- Needed: the sliding jaw of a small table vise, 100,000 a year.
- Datum: z = 0 on the shelf it slides on; x = 0 at the fixed jaw's face, positive away from it.
- Fixed face: 36 mm wide, z 23.5 to 30.5. The jaw must meet it and open 30 mm.
- Shelf: falls 1.5° to each side of the middle and ends at x 50.5.
- Rail on the shelf: 4.5 mm high and 15 mm wide at z 3.6, with 45° flanks narrowing to 7.8 mm at z 0 and a 1 mm cove at the foot. Full height from x 14 to 44.5; a low rib in front. It carries a 0.03 mm coat of paint.
- Screw: M8, axis at z 12.5, threaded from x 3.8 to 48.3. It pulls with 700 N.
- Work pushes back with 500 N at z 27.
- Greased slide, filings about. No hand fitting.

The work pushes 14.5 mm above the screw, so 500 N tips the jaw back with 7.25 N m. A block 19.5 mm long resists this: its sole presses on the shelf at the rear while the dovetail holds the front down. Its front sits at x 10 when shut, so at 30 mm open it still has 4.5 mm of rail and 8.3 mm of screw. Its rear then overhangs the shelf, and the sole bears only some 6.6 mm behind the dovetail's grip, which must hold down about 1,100 N. With 8 mm of their length sharing this, the slot's lips see about 130 MPa at their 4.5 mm thick roots; A380 yields at about 160.

I die cast it in A380, drawn along its travel, with slot and screw hole cored. After painting, one broach stroke sizes slot and sole, and the hole is tapped.

Only working faces run close: 0.12 mm at the flanks and 0.05 at the sole. The roof clears the rail by 1.1 mm. The sole bears on two runners, 3.5 mm wide, that follow the shelf's slope. A 0.6 mm chamfer on the slot's lips clears the cove.

The jaw bar is 36 x 7 mm at its back and tapers slightly to the gripping face, as draft.

The part in CadQuery (millimetres):

```python
"""Moving jaw."""

from math import atan2, pi, radians, sin, tan
import cadquery as cq

THREAD = 8
EDGE = 1
CORNER = 2
BLEND = 1.5
DRAFT, STOCK = 1.5, 0.3  # draft, and the least stock on a broached face
SUNK = 0.5  # how far a feature reaches into its neighbour
JAW_X = 25
JAW_TOP = 30.5
JAW_H = 7
MOVING_L = 12
GRIP_R = 0.6
JAW_W = 36
SCREW_Z = 12.5
RAIL_H = 4.5
RAIL_W = 15
RAIL_ANGLE = 45
RAIL_LAND = 0.9
BLOCK_X, BLOCK_L, BLOCK_H, BLOCK_LIFT, BLOCK_EDGE = 35, 19.5, 23.5, 0.3, 0.5
SHOULDER_Z, SHOULDER_RISE, SHOULDER_R, GUSSET_L = 12, 2, 2.5, 7.5
BLOCK_W, CREST_W = 25, 15
MOUTH_W, LIP_CHAMFER, RUNNER_W = 11, 0.6, 3.5  # the sole slides on the shelf with a runner each side of the slot's mouth
SOLE_PLAY, FLANK_PLAY, ROOF_PLAY, SLOT_R = 0.05, 0.12, 1.1, 1.2  # before the rail is painted
GUSSET_TOP = JAW_TOP - SUNK
SLOPE = tan(radians(DRAFT))


def outline(workplane, *corners):
    """A closed wire through corners (u, v), or (u, v, radius) where they are round; the first one is sharp."""
    points = [cq.Vector(*c[:2]) for c in corners]
    wire = workplane.moveTo(points[0].x, points[0].y)
    for i in range(1, len(corners)):
        point = points[i]
        if not corners[i][2:]:
            wire = wire.lineTo(point.x, point.y)
            continue
        radius = corners[i][2]
        back = (points[i - 1] - point).normalized()
        ahead = (points[(i + 1) % len(points)] - point).normalized()
        half = back.getAngle(ahead) / 2
        start = point + back * (radius / tan(half))
        middle = point + (back + ahead).normalized() * (radius / sin(half) - radius)
        end = point + ahead * (radius / tan(half))
        wire = wire.lineTo(start.x, start.y).threePointArc((middle.x, middle.y), (end.x, end.y))
    return wire.close()


def both_sides(*corners):
    """All corners of a section across the vise, from the corners (y, z) of one side."""
    return [*corners, *[(-y, *rest) for y, *rest in reversed(corners)]]


def flank(z, play=0):
    """A point on the rail's undercut flank, or so far outside it."""
    return RAIL_W / 2 - (RAIL_H - RAIL_LAND - z) / tan(radians(RAIL_ANGLE)) + play / sin(radians(RAIL_ANGLE)), z


def slot(stock=0):
    """Corners of one side of the moving jaw's dovetail slot, from its lip to its roof, or so far inside it."""
    mouth, play = MOUTH_W / 2 - stock, FLANK_PLAY - stock
    lip = (mouth - flank(0, play)[0]) * tan(radians(RAIL_ANGLE))
    return [(mouth, lip), (*flank(RAIL_H + ROOF_PLAY - stock, play), SLOT_R - stock / 2)]


def slideway():
    """Corners of the room under the moving jaw; the sole's runners follow the shelf's draft."""
    inner, side = MOUTH_W / 2 + LIP_CHAMFER, BLOCK_W / 2 + EDGE
    outer = inner + RUNNER_W
    return both_sides((side, -CORNER), (side, BLOCK_LIFT), (outer + EDGE, BLOCK_LIFT), (outer, SOLE_PLAY - outer * SLOPE),
                      (inner, SOLE_PLAY - inner * SLOPE), (MOUTH_W / 2, LIP_CHAMFER), *slot())


def shoulders(x, bottom):
    """Corners of the shouldered block's section at x, drafted from x = 0."""
    inset, crest = x * SLOPE, CREST_W / 2
    drop = inset * tan(pi / 4 - atan2(SHOULDER_RISE, BLOCK_W / 2 - crest) / 2)
    return both_sides((BLOCK_W / 2 - inset, bottom),
                      (BLOCK_W / 2 - inset, SHOULDER_Z - drop, SHOULDER_R - inset),
                      (crest - inset, SHOULDER_Z + SHOULDER_RISE - drop, SHOULDER_R + inset),
                      (crest - inset, JAW_TOP + 1))


def edge_at(part, *point):
    vertex = cq.Vertex.makeVertex(*point)
    return min(part.edges().vals(), key=lambda edge: edge.distance(vertex))


def jaw_blank():
    """The moving jaw before it is cored and machined, drafted along its travel from the block's front (x = 0)."""
    back, sole, crest = JAW_X + MOVING_L - BLOCK_X, -STOCK - (BLOCK_L + MOUTH_W / 2) * SLOPE, CREST_W / 2
    bar = (
        cq.Workplane("ZY", origin=(back, 0, JAW_TOP - JAW_H / 2))
        .rect(JAW_H, JAW_W)
        .extrude(MOVING_L, taper=DRAFT)
    )
    bar = bar.edges("|Y and >X").fillet(BLEND)
    bar = (
        bar.edges()
        .filter(lambda e: abs(e.Center().y) > EDGE and e.Center().x > back - MOVING_L + EDGE)
        .fillet(EDGE)
    )
    bar = bar.faces("<X").edges().fillet(GRIP_R)

    # Shouldered block
    front, end = -CORNER, BLOCK_L + CORNER
    jaw = outline(cq.Workplane("YZ", origin=(front, 0, 0)), *shoulders(front, sole - 1))
    jaw = outline(jaw.workplane(offset=end - front), *shoulders(end, sole - 1)).loft(ruled=True)
    # Side outline with the gusset
    side = outline(
        cq.Workplane("XZ"),
        (0, sole),
        (BLOCK_L, sole + (BLOCK_L + 1) * SLOPE, CORNER),
        (BLOCK_L, BLOCK_H - (BLOCK_L - GUSSET_L) * SLOPE, CORNER),
        (GUSSET_L, BLOCK_H, EDGE),
        (back - SUNK, GUSSET_TOP),
        (0, GUSSET_TOP),
    ).extrude(BLOCK_W, both=True)
    jaw = jaw.intersect(side)
    jaw = jaw.newObject([edge_at(jaw, BLOCK_L, y, BLOCK_H - 2 * CORNER) for y in (-crest, crest)]).fillet(BLEND)
    jaw = jaw.faces("<X").edges().filter(lambda e: e.Center().z < GUSSET_TOP - EDGE).fillet(BLOCK_EDGE)
    # Jaw bar, blended into the block
    jaw = jaw.union(bar)
    return jaw.newObject([edge_at(jaw, back, y, JAW_TOP - JAW_H / 2) for y in (-crest, crest)]).fillet(EDGE)


# Sole, dovetail slot and the thread for the jaw screw
result = (
    jaw_blank()
    .cut(outline(cq.Workplane("YZ"), *slideway()).extrude(BLOCK_L))
    .cut(cq.Workplane("YZ", origin=(0, 0, SCREW_Z)).circle(THREAD / 2).extrude(BLOCK_L))
)
```
